Each side of a cap press's black head gets a trim plate at the front, under the loop handle, to set the front off from the rest. One design should serve left and right.

It lies flat on the head's side wall. Measure from the start button's centre, forward and up, in mm.

- The wall's curved front edge, which the trim follows, runs from (−168, 107) over its top at (−25, 126) and its foremost point at (89, −31) to its lower end at (63, −104).
- The handle stands on the trim. Its M6 screws come from inside the head at (29, 51) and (43, −66).
- An M5 screw of the front panel passes through at (−101, 98).
- Keep clear of the button's 29.5 mm bezel and of 9.5 mm screw heads at (10, −89) and (−158, 92).

Operators' hands are on this area all day. 300 pieces a year.

A flat plate without bends, countersinks or threads can be turned over, so the same piece fits both sides. That fixes the form: 2 mm steel sheet, laser cut, then powder coated silver on both faces to stand out from the black head.

The front edge repeats the wall's curve, so the two edges lie flush where hands pass. The rear edge curves round the start button, stays ahead of the lower screw head, and tapers off along the top of the wall.

The laser leaves all edges sharp, which is wrong for a place where hands are all day. So between cutting and coating, the plate goes through an edge-rounding machine with abrasive brushes, once for each face, as either may lie outward. It rounds all edges to about 0.5 mm, slots and holes included. The drawing calls for this in a note; the model keeps the square edges that the laser cuts.

The trim needs no fixings of its own. The handle's two screws pass through 6.6 mm holes and clamp it between handle and wall, and the front panel's upper screw holds its rear part through a 5.5 mm hole.

Nine slots, 3 mm wide, follow the curve of the front. They are part of the trim's look; the wall behind them is closed.

The model, in build123d:

```python
"""Cheek. x runs to the rear from the head's pivot and y up from the bench; the start button's centre is at (-435, 523)."""

from math import cos, radians, sin
from build123d import *

SIDES = (1, -1)
CHEEK_T = 2
FLOOR_Z = 419
BROW = [(-267, 630), (-312, 639), (-360, 646), (-410, 649), (-450, 648), (-474, 642), (-490, 627), (-503, 601), (-516, 565), (-523, 529), (-524, 492), (-519, 454), (-512, 428)]
CHIN = [BROW[-1], (-507, 421.5), (-498, FLOOR_Z)]
CHEEK_BACK = [(-451, FLOOR_Z), (-461, 459), (-464, 497), (-452, 534), (-420, 562), (-381, 580), (-353, 602), (-321, 618), (-293, 625), (-267, 627)]
CHEEK_SLOTS = [((-354, 626), (-354, 621)), ((-370, 632), (-370, 611)), ((-385, 635), (-384, 600)), ((-402, 637), (-397, 588)), ((-418, 637), (-409, 579)), ((-433, 633), (-422, 583)), ((-449, 625), (-436, 587)), ((-463, 613), (-453, 590)), ((-475, 600), (-471, 592))]
PANEL_SCREWS = [(-334, 621), (-445, 434)]
HANDLE_AT = (-471, 515.5)
HANDLE_PITCH = 117
HANDLE_LEAN = 7
HANDLE_HOLES = [(HANDLE_AT[0] + s * HANDLE_PITCH / 2 * sin(radians(HANDLE_LEAN)), HANDLE_AT[1] + s * HANDLE_PITCH / 2 * cos(radians(HANDLE_LEAN))) for s in SIDES]
DOWN = (Align.CENTER, Align.CENTER, Align.MAX)


def drill(d, points, plane=Plane.XY, depth=None):
    """Holes in the part being built: right through, or from the plane down to depth."""
    with Locations(*[plane.location * Pos(*p) for p in points]):
        Cylinder(d / 2, depth or 2000, align=DOWN if depth else Align.CENTER, mode=Mode.SUBTRACT)


with BuildPart() as cheek:
    with BuildSketch():
        with BuildLine():
            Spline(*BROW)
            ThreePointArc(*CHIN)
            Line(CHIN[-1], CHEEK_BACK[0])
            Spline(*CHEEK_BACK)
            Line(CHEEK_BACK[-1], BROW[0])
        make_face()
        for a, b in CHEEK_SLOTS:
            SlotCenterPoint(((a[0] + b[0]) / 2, (a[1] + b[1]) / 2), a, 3, mode=Mode.SUBTRACT)
    extrude(amount=CHEEK_T)  # after laser cutting, all edges are rounded to 0.5 on both faces
    drill(6.6, HANDLE_HOLES)
    drill(5.5, PANEL_SCREWS[:1])

result = cheek.part
```
